Behind this window a robot's eyes and mouth light up in blue LEDs; unlit, the face should look plain and dark. The part closes a heart-shaped opening in a head shell 2 mm thick. From the head's centre, and along its own axes, the shell is a ball of 130 mm outside radius above and an egg that tapers to 166 mm below. The opening is about 250 mm wide, reaches 66 mm up and 133 mm down, and runs back to 29 mm ahead of the centre.

The part is fixed to the lower shell, while the upper shell lifts off over it. There is no load but cleaning by hand. Plan for 200 a year.

Smoked acrylic passes the LEDs' light and hides what is unlit, and it keeps its gloss when wiped. I draw a 3 mm sheet into a polished hollow tool of the head's own shape, and take it out straight back. The visor has about 1.6 times the area that it covers seen from ahead, so the sheet thins to about 1.9 mm on average, close to the 2 mm drawn. The hollow tool keeps the outer face true where the wall varies.

The outer face lies 2.15 mm inside the head's surface: the shell's 2 mm and 0.15 for adhesive. It therefore nests in the lower shell all over and needs no frame.

The edges are plain straight cuts, well behind the opening. The visor runs up to 72 mm, down to 144 mm and back to 17 mm ahead of the centre. That leaves a lap of 10 mm or more all round: under the upper shell it only has to hide the edge, and below it is bonded. Because it ends ahead of the head's widest section, it still has draft and comes off the tool.

CAD program (CadQuery, mm):

```python
"""Visor. It lies behind the window, bonded to the jaw; the crown laps its upper edge."""

import math
import cadquery as cq

BOND = 0.15  # bond line between shells and what is glued into them
HEAD_RADIUS = 130
HEAD_WALL = 2
JAW_ROWS = [(128, -30), (122, -59), (110, -88), (91, -116), (67, -139), (37, -158), (0, -166)]  # radius, height
VISOR_WALL, VISOR_BACK, VISOR_TOP, VISOR_BOTTOM = 2, -17, 72, -144


def sin(angle):
    return math.sin(math.radians(angle))


def cos(angle):
    return math.cos(math.radians(angle))


def jaw_profile(inset):
    """The head's outline from its seam down to the chin, moved in by inset."""
    ways = [cq.Vector(0, -1), cq.Vector(-1, 0)]
    outline = cq.Edge.makeSpline([cq.Vector(r, z) for r, z in [(HEAD_RADIUS, 0), *JAW_ROWS]], ways)
    points = []
    for k in range(1, 14):
        point, way = outline.positionAt(k / 14), outline.tangentAt(k / 14)
        points.append((point.x + way.y * inset, point.y - way.x * inset))
    return [*points, (0, JAW_ROWS[-1][1] + inset)]


def head_body(inset):
    """The egg of the head, its seam at z = 0."""
    r = HEAD_RADIUS - inset
    return (
        cq.Workplane("XZ")
        .moveTo(0, r)
        .threePointArc((r * cos(45), r * sin(45)), (r, 0))
        .spline(jaw_profile(inset), tangents=[(0, -1), (-1, 0)], includeCurrent=True)
        .close()
        .revolve(360, (0, 0), (0, 1))
        .rotate((0, 0, 0), (0, 0, 1), 90)
    )


VISOR_INSET = HEAD_WALL + BOND

visor = (
    cq.Workplane("XY", origin=(-200, -200, VISOR_BOTTOM))
    .box(400, VISOR_BACK + 200, VISOR_TOP - VISOR_BOTTOM, centered=False)
    .intersect(head_body(VISOR_INSET))
    .cut(head_body(VISOR_INSET + VISOR_WALL))
)

result = visor
```
